- The stub through which exhaust gas enters a silencer, and at which the silencer can be taken off.
- Datum: the silencer's axis. Its shell is 180 mm in diameter and 1.5 mm thick, with a 54 mm hole for the stub, which is welded in.
- A level pipe of 50.8 mm outside diameter points at the axis and ends 140 mm from it. The stub goes over this pipe.
- A stepped band clamp, 50.8 to 54 mm, seals the joint. It needs 35 mm of length on the pipe and 35 on the stub.
- Gas at 400 °C; outdoor damp when cold.
- 1,500 silencers a year.

The clamp and the pipe set the diameters: 54 mm outside with a 1.5 mm wall gives a 51 mm bore, which slides over the pipe with 0.2 mm of play. What remains is the length.

The mouth lies 180 mm from the silencer's axis, so the pipe reaches 40 mm in. Outside the shell 90 mm of stub is left. The clamp takes 35, and the rest keeps it clear of the weld. The other end stops 70 mm from the axis. That is well inside the curved shell all round, so the weld has a full edge to follow.

The result is a plain 110 mm length of mild steel tube, sawn square at both ends.

CAD program (CadQuery, mm):

```python
"""Silencer inlet.

The origin is the middle of the stub's mouth, and +X points to the silencer's axis, 180 mm away (SILENCER_X - STUB_X).
"""

import cadquery as cq

STUB_D = 54
STUB_WALL = 1.5
SILENCER_X = 1790
STUB_X = 1610

stub = (
    cq.Workplane("YZ")
    .circle(STUB_D / 2)
    .circle(STUB_D / 2 - STUB_WALL)
    .extrude(SILENCER_X - STUB_X - 70)
)

result = stub
```
